In a robot's forearm a hollow shaft drives the wrist's tilt through a right-angle gear pair. You are designing the small gear of that pair. Distances are back along the shaft from the point where the two gear axes cross.

- Mating wheel: 48 teeth, module 1.25, pressure angle 20°, stub teeth with a shift of −0.3. Ratio 2.4.
- Torque on the shaft: 2.4 N m rated, 4 N m peak, reversing, in oil.
- Hollow shaft: 20 mm outside, 16 mm inside, ending at 34.5 mm.
- A thin ball bearing lies inside the shaft's end, from 34.5 to 39.5 mm. It must not be squeezed.
- An inner shaft comes out through the gear; the widest thing on it there is 12 mm across and turns at another speed.
- The shaft's support bearing, 20 × 37 mm, has its front face at 54 mm and needs a stop.
- 1,000 robots a year, one gear in each.

The ratio gives 20 teeth. With a 7 mm face the peak tooth force is about 4 / 0.011 = 360 N. The gear is 16MnCr5, turned, milled in its tooth gaps and case hardened. It is then lapped with its wheel, so the two stay a pair.

The hard part is holding it on a thin shaft with a bearing inside. A press fit over the shaft's end would close in on that bearing. I put the grip behind it: the bore is ground to 19.975 mm from 42 mm back to 53.6, and relieved to 20.2 mm in front. That 11.6 mm of grip should hold about 30 N m. The bearing is already in the shaft when the gear goes on, and the grip passes over it on the way. Pressed on cold, the gear would squeeze it. So the gear is heated to 140 °C and the shaft's end chilled to −40 °C: together that opens 0.041 mm, against 0.025 mm of interference.

An inner shoulder rests on the shaft's end and sets the gear's place. In front of it the bore narrows to 13 mm, which leaves 0.5 mm round the inner shaft's 12 mm part. The hub, 25.2 mm across, runs back to 54 mm and stops the support bearing.

The part in CadQuery (millimetres):

```python
"""Tilt bevel pinion."""

import math
import cadquery as cq


def polar(radius, angle, about=(0, 0)):
    return about[0] + radius * math.cos(math.radians(angle)), about[1] + radius * math.sin(math.radians(angle))


SHIFT, BEVEL_ANGLE = 0.3, 20  # profile shift in modules
SNUG = 0.025
BEVEL_ADDENDUM, BEVEL_PLAY = 0.8, 0.04  # in modules: stub teeth; each pair is lapped together after hardening

m, count, mate = 1.25, 20, 48
face, root_radius = 7, 0.52  # root_radius: at the toe
# hub, bore: (radius, level) below the apex, rising
hub = [(12.6, -54), (12.6, -30)]
# the tilt pinion grips its shaft behind the bearing that lies in it, and is relieved over that
bore = [(10.4, -54), (10 - SNUG / 2, -53.6), (10 - SNUG / 2, -42), (10.1, -42), (10.1, -34.5), (6.5, -34.5)]

cone, length = math.atan2(count, mate), m * math.hypot(count, mate) / 2
virtual, toe = count / math.cos(cone), 1 - face / length
pitch = m * virtual / 2
base, top = pitch * math.cos(math.radians(BEVEL_ANGLE)), pitch + m * (BEVEL_ADDENDUM + SHIFT)


def tooth_angle(radius):
    """Half the angle that an involute tooth fills at that radius."""
    alpha = math.radians(BEVEL_ANGLE)
    there = math.acos(min(base / radius, 1))
    return math.degrees((math.pi / 2 + 2 * SHIFT * math.tan(alpha) - BEVEL_PLAY / 2) / virtual + math.tan(alpha) - alpha - math.tan(there) + there)


def half_gap(radius):
    return 180 / virtual - tooth_angle(radius)


def flank(radius, side):
    """A point of the tooth gap, on the plane of the heel."""
    return polar(radius, side * half_gap(radius), (-pitch, 0))


def at(radius, share=1):
    """(radius, level) in the blank of a point on the middle of the gap."""
    x = radius - pitch
    return share * (length * math.sin(cone) + x * math.cos(cone)), share * (x * math.sin(cone) - length * math.cos(cone))


# a tooth gap at the heel, with involute flanks and a full round root
opening = math.radians(half_gap(base))
roll = next(t for t in (k / 2000 for k in range(2000)) if base * (math.tan(t + opening) - t) >= root_radius / toe)
start, root = base * math.hypot(1, roll), base / math.cos(roll + opening) - root_radius / toe
left, right = ([flank(start + (top + 0.2 * m - start) * (k / 5) ** 1.5, side) for k in range(6)] for side in (1, -1))
heel = cq.Plane(
    origin=(length * math.sin(cone), 0, -length * math.cos(cone)),
    xDir=(math.cos(cone), 0, math.sin(cone)),
    normal=(-math.sin(cone), 0, math.cos(cone)),
)
profile = (
    cq.Workplane(heel)
    .spline(left[::-1])
    .threePointArc((root - pitch, 0), right[0])
    .spline(right)
    .threePointArc((top + 0.5 * m - pitch, 0), left[-1])
    .wire()
    .val()
)
ends = (toe - 0.03, max(hub[-1][0] / at(root)[0], 1) + 0.03)
gap = cq.Solid.makeLoft([profile.scale(share) for share in ends], True)
gaps = cq.Workplane("XY").newObject(
    [gap.moved(cq.Location((0, 0, 0), (0, 0, 1), (k + 0.5) * 360 / count)) for k in range(count)]
)

floor = at(root - 0.2 * m, toe)
outer = [*hub, at(top), at(top, toe)]
inner = [*bore, (bore[-1][0], floor[1]), floor]

result = (
    cq.Workplane("XZ")
    .polyline(outer + inner[::-1])
    .close()
    .revolve(360, (0, 0, 0), (0, 1, 0))
    .cut(gaps)
)
```
